Hanging from a welded steel shelf at the front of a patrol robot, this part holds one side of the bumper, a tube 20 mm high whose middle is 119 mm below the shelf's underside. The bumper's flat back has two M5 threads 24 mm apart and, midway between them, a sensor lead in a rubber bush 7.4 mm across that stands out 3.5 mm; the screws must go in from behind, and the lead runs up to a 7 mm hole in the shelf, above the part's centre. If the robot drives against a post with the bumper's outer end, up to 1,370 N pushes back on this part; 100 are needed a year, for use outdoors, and a steered wheel sweeps a cylinder 145 mm across, centred 85 mm behind and 44 mm outboard of the part's centre.

A hollow section suits this job, because the sensor lead can run up inside it, out of the way of the wheel. I take 50 × 20 × 2.5 mm steel tube with its flat side to the bumper. The rear corner then stays about 5 mm clear of the wheel's sweep.

The push acts 119 mm below the weld, so it bends the tube with 163 N m. Over a section modulus of about 2,070 mm³ that is 79 MPa, with plenty left for a knock.

The tube is sawn at 129 mm, which ends it level with the bumper's lower edge. The front wall has two 5.5 mm screw holes and an 8 mm hole for the lead and its bush. Opposite the screws, the rear wall has 10.5 mm holes. An M5 button head passes through them and bears on the inside of the front wall, so the screws clamp one wall and don't crush the tube.

The part in CadQuery (millimetres):

```python
"""Bumper stay. z = 0 is the middle of the bumper's height, 119 mm below the shelf's underside; the bumper is on the -y side."""

import cadquery as cq

SIDES = (1, -1)

CLEAR = {2.5: 2.9, 3: 3.4, 4: 4.5, 5: 5.5, 6: 6.6}  # ISO 273, medium
LEAD_HOLE = 8
TUBE_WALL = 2.5
SHELF_Z = 230
STAY_W = 50
STAY_D = 20
STAY_SCREW_X = 12
STAY_ACCESS = 10.5
BUMPER_Z = 111
BUMPER_H = 20


def holes(body, face, places, d, depth=8):
    return body.faces(face).workplane(origin=(0, 0, 0)).pushPoints(places).hole(d, depth)


def tube(w, h, wall, length):
    return (
        cq.Workplane("XY")
        .rect(w, h)
        .extrude(length)
        .edges("|Z")
        .fillet(wall)
        .faces(">Z")
        .workplane(origin=(0, 0, 0))
        .rect(w - 2 * wall, h - 2 * wall)
        .cutThruAll()
    )


screws = [(s * STAY_SCREW_X, 0) for s in SIDES]

stay = tube(STAY_W, STAY_D, TUBE_WALL, SHELF_Z - BUMPER_Z + BUMPER_H / 2).translate((0, 0, -BUMPER_H / 2))
stay = holes(stay, "<Y", screws, CLEAR[5])
stay = holes(stay, "<Y", [(0, 0)], LEAD_HOLE)  # the sensor lead in its bush
stay = holes(stay, ">Y", screws, STAY_ACCESS)  # the screws' heads pass

result = stay
```
